This is the track on which the carriage of a belt-driven linear actuator rolls; 400 are needed a year. Taking the centreline and the plane of the wheels as datum, four wheels with 70 degree V-grooves run with their groove apexes 22 mm to each side, and the track sits 12.5 mm below that plane in a groove 24.4 mm wide and 1 mm deep in a 1,010 mm aluminium beam, over a strip with M6 threads every 90 mm, eleven in all, centred on the length. Two wheels 170 mm apart can press one edge with 3,000 N each anywhere along the travel, in a dry indoor machine, while a belt clamp passes over the top, 2.9 mm above the wheel plane and only 1.7 mm above it across the middle 18 mm.

Rolling contact at 3,000 N a wheel needs hard edges, but a metre of fully hardened steel would be difficult to straighten. The slide is therefore milled from 100Cr6, and only its V edges are induction-hardened before grinding.

The flanks meet at 22 mm in theory. Each tip is cut back to 21.5 mm, which leaves a 0.7 mm flat instead of a brittle point. The 24 mm foot drops into the beam's groove, whose shoulders back up the screws against side load.

The top lies 2.5 mm above the wheel plane, 0.4 mm under the clamp. A chase 20 mm wide and 1.5 mm deep gives the clamp's lower middle part 0.7 mm of clearance. The counterbores go 7.5 mm below the top, so 6 mm screw heads end level with the chase floor. The length is 1,008 mm, 2 mm less than the beam, so the slide never holds the end pieces off it.

CAD program (build123d, mm):

```python
"""Slide."""

import math
from build123d import *

BEAM_L = 1010
BEAM_H = 76
SEAT_DEPTH = 1  # the slide's seat, whose shoulders back up its screws
V_Z, V_APEX, V_ANGLE, V_HALF, V_TIP = 87.5, 22, 35, 2.5, 21.5
V_SLOPE = math.tan(math.radians(V_ANGLE))
SLIDE_L, SLIDE_FOOT, SLIDE_R, SLIDE_DROP = BEAM_L - 2, 24, 0.5, V_Z - BEAM_H + SEAT_DEPTH
SLIDE_HOLES, SLIDE_SINK = [90 * k for k in range(-5, 6)], 7.5
CHASE_W, CHASE_DEPTH = 20, 1.5  # along its top, under the belt, for the clamp plates' keels
CBORE = {4: (4.5, 8, 4.3), 5: (5.5, 9.5, 5.3), 6: (6.6, 11, 6.5), 8: (9, 14, 8.3)}  # ISO 4762: hole, counterbore, depth
DOWN = (Align.CENTER, Align.CENTER, Align.MAX)


def at(points, z):
    return Locations(*[(x, y, z) for x, y in points])


def hole(d, depth):
    Cylinder(d / 2, depth, align=DOWN, mode=Mode.SUBTRACT)


def counterbored(size, through, depth=None):
    clear, head, usual = CBORE[size]
    hole(clear, through)
    hole(head, depth or usual)


shoulder, land = V_APEX - V_HALF / V_SLOPE, (V_APEX - V_TIP) * V_SLOPE
half = [(SLIDE_FOOT / 2, -SLIDE_DROP), (SLIDE_FOOT / 2, -V_HALF), (shoulder, -V_HALF), (V_TIP, -land), (V_TIP, land), (shoulder, V_HALF), (CHASE_W / 2, V_HALF), (CHASE_W / 2, V_HALF - CHASE_DEPTH)]
with BuildPart() as slide:
    with BuildSketch(Plane.YZ) as section:
        Polygon(*half, *[(-y, z) for y, z in half[::-1]], align=None)
        fillet(section.vertices().group_by(Axis.Y)[1].sort_by(Axis.X)[1:3], SLIDE_R)
        fillet(section.vertices().group_by(Axis.Y)[-2], SLIDE_R)
    extrude(amount=SLIDE_L / 2, both=True)
    with at([(x, 0) for x in SLIDE_HOLES], V_HALF):
        counterbored(6, V_HALF + SLIDE_DROP, SLIDE_SINK)

result = slide.part
```
